- Carries a drone's motor on top of its arm mount, and closes the open recess below, in which the speed controller lies.
- Datum: motor axis and the mount's flat top.
- Motor above: base 43 mm across, 9 mm bore in the middle, four M3 threads 4.5 mm deep on a 25 mm square.
- Mount below: 33 mm wide at the motor. A raised housing starts 27 mm behind the axis, towards the hub; the mount ends 28 mm ahead of it. The recess is 18 mm wide, with an air window to each side, and runs from the housing to 20.5 mm ahead of the axis. At its rear end the lip of the cable's rubber grommet stands 1.5 mm out of the housing, and reaches 5.8 mm above the mount's top.
- Four M3 screws come up through the mount and stand 5.5 mm above its top.
- Load: 25 N of lift and 0.58 N m of torque, with constant shaking at 67 Hz.
- 1,600 a year.

The motor's base is 10 mm wider than the mount, so something flat has to carry its rim and roof the recess at the same time. A plate routed from 2 mm laminate sheet does both, with no work in the third direction.

The thickness follows from the screws. Of the 5.5 mm above the mount, 2 mm goes through the plate and 3.5 mm into the motor, which stays short of the thread's 4.5 mm depth.

The plate is 46 mm wide, 1.5 mm beyond the motor's base on each side. It starts 25 mm behind the axis, 2 mm clear of the raised housing, and narrows towards the front as the motor's round base does. The 2 mm make room for the grommet's lip, with 0.5 mm to spare, so that strip of the recess isn't roofed. The speed controller begins 11 mm further in, under the plate. The four holes are 3.3 mm. A 10 mm hole in the middle leaves the motor's bore open.

The part in build123d (millimetres):

```python
"""Motor plate."""

from build123d import *

CLEAR = {2: 2.2, 2.5: 2.7, 3: 3.3, 4: 4.2}
PLATE = 2
MOUNT_FRONT = -27
MOUNT_HALF = 16.5
MOTOR_SQUARE = 25  # four M3 in the motor's base


def up_down(half):
    """A half outline and its image across y = 0."""
    return half + [(p[0], -p[1], *p[2:]) for p in half[::-1] if p[1]]


def outline(corners):
    """A polygon; a corner's third number is its radius."""
    turn = sum(a[0] * b[1] - a[1] * b[0] for a, b in zip(corners, corners[1:] + corners[:1]))
    with BuildSketch() as sketch:
        Polygon(*[p[:2] for p in (corners if turn > 0 else corners[::-1])], align=None)
        for p in corners:
            if len(p) > 2 and p[2]:
                fillet(sketch.vertices().sort_by_distance((p[0], p[1], 0))[0], p[2])
    return sketch.sketch


with BuildPart() as plate:
    extrude(outline(up_down([(MOUNT_FRONT + 2, MOUNT_HALF, 2), (-10, 23, 6), (15, 23, 5), (25, 8, 5)])), PLATE)
    with BuildSketch():
        Circle(5)
        with GridLocations(MOTOR_SQUARE, MOTOR_SQUARE, 2, 2):
            Circle(CLEAR[3] / 2)
    extrude(amount=PLATE, mode=Mode.SUBTRACT)

result = plate.part
```
